- Closes the window at the back of a robot's base and carries its connections to the control cabinet.
- Datum: the window's middle, seen from outside, x to the right and y up.
- Window: 196 x 58 mm in a cast-iron face 232 mm wide that reaches 48 mm above the datum. The face may be tapped. A 1.5 mm foam seal lies round the window and must be squeezed to 1 mm.
- Power socket at (55, 0): cut-out 52 x 35, four M4 screws on 70 x 32.
- Encoder socket at (-6, -9): cut-out 28 round, four M4 screws on 30 x 30.
- Air union M12 at (-6, 19).
- Behind the panel, a battery board of 68 x 50 at (-62, 0), with M3 holes on 60 x 42, about 10 mm away.
- An M5 earth stud, bonded to panel and base.
- Dusty hall. 300 panels a year.

This is a flat plate full of holes that also has to conduct, so it is laser cut from 2.5 mm DC01 and zinc plated. Paint would break the earth path.

At 228 x 90 mm it covers the window with 16 mm to spare all round for the foam. Six M5 screws draw it down on 1 mm washers, which set the squeeze. Four sit at (±107, ±28). The other two, at (0, ±37), hold the middle of the long edges, where the foam would otherwise push the sheet out over a 214 mm span.

The sockets and the union get their cut-outs where the brief puts them. The union's nut, 18 mm across flats, only just passes the window: with a corner up it reaches 29.4 mm above the datum, and the opening ends at 29 mm. So the nut is held with a flat up, which ends at 28 mm and clears the edge by 1 mm, while the union is tightened from outside. The board hangs on four clinched standoffs, and their 4.2 mm holes are drilled after cutting. The earth stud passes at (-62, 0), between the standoffs, where its head fits in the 9.5 mm gap in front of the board.

CAD program (build123d, mm):

```python
"""Connector panel."""

from build123d import *

CLEARANCE = {3: 3.4, 4: 4.5, 5: 5.5, 6: 6.6, 8: 9, 10: 11, 12: 13.5, 16: 18}
PANEL_W, PANEL_H, PANEL_T, PANEL_SCREW_SPAN, PANEL_THREAD = 228, 90, 2.5, (214, 56), 5
PANEL_MIDDLE_SCREW = 37
POWER_X, POWER_CUT, POWER_SCREW_SPAN = 55, (52, 35), (70, 32)  # heavy-duty bulkhead housing, size 6B
SIGNAL_AT, SIGNAL_CUT, SIGNAL_SCREW_SPAN = (-6, -9), 28, (30, 30)  # round flange socket, size 28
AIR_AT = (-6, 19)  # the union's nut is fitted with a flat up, so that it passes the window
BULKHEAD_HOLE = 12.5
SOCKET_THREAD = 4
EARTH_THREAD = 5
EARTH_AT = (-62, 0)
BOARD_X = -62
BOARD_HOLE_SPAN = (60, 42)
STANDOFF_D = 4.2


def corners(span, x=0, y=0):
    return [(x + a * span[0] / 2, y + b * span[1] / 2) for a, b in ((-1, -1), (1, -1), (1, 1), (-1, 1))]


def top(z, x=0, y=0):
    """A face that looks along +z, out of the metal."""
    return Plane((x, y, z), (1, 0, 0), (0, 0, 1))


PANEL_SPOTS = corners(PANEL_SCREW_SPAN) + [(0, -PANEL_MIDDLE_SCREW), (0, PANEL_MIDDLE_SCREW)]


def outline(points):
    """A closed sketch through (u, v) corners; a third number rounds that corner."""
    with BuildSketch() as sketch:
        with BuildLine():
            Polyline([p[:2] for p in points], close=True)
        make_face()
        for u, v, radius in (p for p in points if len(p) == 3):
            fillet(sketch.vertices().sort_by_distance((u, v, 0))[0], radius)
    face = sketch.face()
    return face if face.normal_at().Z > 0 else -face


def cut(face, places, profile):
    """Takes a turned shape, as (radius, depth) corners, out of the metal at each place on a face."""
    tool = Solid.revolve(Plane.XZ * outline([(r, -depth) for r, depth in profile]), 360, Axis.Z)
    add([face.location * Pos(*place) * tool for place in places], mode=Mode.SUBTRACT)


def drilled(face, places, d, depth, above=0):
    cut(face, places, [(0, -above), (d / 2, -above), (d / 2, depth), (0, depth)])


def panel_holes():
    """Round holes of the panel: places and diameter."""
    return [(PANEL_SPOTS, CLEARANCE[PANEL_THREAD]), ([SIGNAL_AT], SIGNAL_CUT), ([AIR_AT], BULKHEAD_HOLE), (corners(BOARD_HOLE_SPAN, BOARD_X), STANDOFF_D), ([EARTH_AT], CLEARANCE[EARTH_THREAD]),
            (corners(POWER_SCREW_SPAN, POWER_X) + corners(SIGNAL_SCREW_SPAN, *SIGNAL_AT), CLEARANCE[SOCKET_THREAD])]


with BuildPart() as panel:
    with BuildSketch():
        RectangleRounded(PANEL_W, PANEL_H, 6)
        with Locations((POWER_X, 0)):
            RectangleRounded(*POWER_CUT, 2, mode=Mode.SUBTRACT)
    extrude(amount=PANEL_T)
    for places, d in panel_holes():
        drilled(top(PANEL_T), places, d, PANEL_T)

result = panel.part
```
